- One plate at each end of an AA cell passes its current to a soldered lead. The same piece must serve both ends.
- Datum: the cell's axis; x across, y toward the open side of the case.
- It is pushed along y into a moulded channel 9.1 wide, with a 0.4 mm groove at each edge and its floor at y −8.1. The front of the channel is open over the middle 7.5 mm.
- The whole channel, its back too, ends at y −0.4; above it the lead can leave on either side. A lid tab comes down to y 2.3 there, and the lid itself lies at y 3.5.
- Positive end: a cell nub about 5 mm across. Negative end: a coil spring, 3.9 mm inside, soldered on.
- Load: 4.6 N along the axis, knocks from a 23 g cell, 0.35 A at most.
- 300,000 a year.

At 300,000 a year a progressive die is the cheap way, and 0.4 mm DC01 strip fits the groove. The parts are nickel plated in the barrel after blanking, so the cut edges are covered too.

The plate is 9 mm wide and 11.5 high, which stops it 0.1 mm under the lid. The channel's back ends 0.4 mm below the cell's axis, so the sheet carries the spring force over that edge: 4.6 N × 0.4 mm = 1.8 N mm. Counting only the 5 mm of flat sheet beside the dimple (5 × 0.4² / 6 = 0.13 mm³), that is about 14 MPa, and DC01 yields at 140 MPa or more. It would take some 47 N, 200 times the cell's weight, to bend it. A fall on a hard floor can knock harder: a cell that falls 0.8 m and stops within 1 mm presses with some 800 times its weight, 180 N. But the dimple's top and the closed spring both reach 1.5 mm or more below the axis, so as soon as the sheet leans back the load moves down to where the channel's back is behind it. Such a knock may dent the dimple, by 0.5 mm at most, which the spring takes up. So the sheet needn't be stiffer. A barb on each edge stands 0.4 mm out and bites about 0.3 mm into the plastic; no screw or glue is needed.

A dimple 0.5 mm high and 3 mm across its top touches the nub at one end. At the other it sits inside the spring and centres it for soldering.

The solder tag leaves at the side, just above the channel. It is 2.4 mm wide, reaches 3.5 mm out and has a 1.1 mm hole for the lead. Its upper edge at y 2.1 clears the lid's tab by 0.2 mm.

The part in build123d (millimetres):

```python
"""Contact plate."""

import math
from build123d import *

DRAFT = 1  # degrees, where a call of post gives no other
PLAY = 0.2  # between the solder tag and the lid's tab
PLATE = 1.5
CASE_WALL = 1.2
CASE_RIM_W = 14.3
CELL_W = 10.8
CONTACT_T = 0.4
CONTACT_HALF = 4.5
CONTACT_TAG_L = 3.5
CONTACT_TAG_H = 2.4
DIMPLE_D, DIMPLE_H, CONTACT_CORNER, CONTACT_HOLE_D = 3, 0.5, 0.3, 1.1
CONTACT_BARB = 0.4
FLOOR_W = PLATE + CASE_WALL
CONTACT_TAG_W = CASE_RIM_W - CASE_WALL - PLAY - CONTACT_TAG_H / 2
CONTACT_HOLE = (CONTACT_HALF + CONTACT_TAG_L - 1.3, CONTACT_TAG_W - CELL_W)
UP = (Align.CENTER, Align.CENTER, Align.MIN)
CUT = Mode.SUBTRACT


def tan(degrees):
    return math.tan(math.radians(degrees))


def post(spots, d, root, tip, mode=Mode.ADD, draft=DRAFT):
    """Round bosses or cored holes along z, of diameter d at the root and narrower at the tip."""
    length = abs(tip - root)
    with Locations(*[Location((u, v, root), (0 if tip > root else 180, 0, 0)) for u, v in spots]):
        if draft:
            Cone(d / 2, d / 2 - length * tan(draft), length, align=UP, mode=mode)
        else:
            Cylinder(d / 2, length, align=UP, mode=mode)


def contact_outline():
    """The flat of a contact plate about the cell's axis, with a barb on each edge and its solder tag at the side."""
    low, high = FLOOR_W - CELL_W, CASE_RIM_W - 0.1 - CELL_W
    tag, under, over = CONTACT_HALF + CONTACT_TAG_L, CONTACT_HOLE[1] - CONTACT_TAG_H / 2, CONTACT_HOLE[1] + CONTACT_TAG_H / 2
    barb = [(CONTACT_HALF, low), (CONTACT_HALF, low + 2), (CONTACT_HALF + CONTACT_BARB, low + 4), (CONTACT_HALF, low + 4.5)]
    return [*barb, (CONTACT_HALF, under), (tag, under), (tag, over), (CONTACT_HALF, over), (CONTACT_HALF, high), (-CONTACT_HALF, high), *[(-x, y) for x, y in reversed(barb)]]


with BuildPart() as plate:
    with BuildSketch() as flat:
        Polygon(*contact_outline(), align=None)
        fillet(flat.vertices(), CONTACT_CORNER)
        with Locations(CONTACT_HOLE):
            Circle(CONTACT_HOLE_D / 2, mode=CUT)
    extrude(amount=CONTACT_T)
    post([(0, 0)], DIMPLE_D + 2 * DIMPLE_H, CONTACT_T, CONTACT_T + DIMPLE_H, draft=45)
    post([(0, 0)], DIMPLE_D + 2 * DIMPLE_H, 0, DIMPLE_H, CUT, 45)

result = plate.part
```
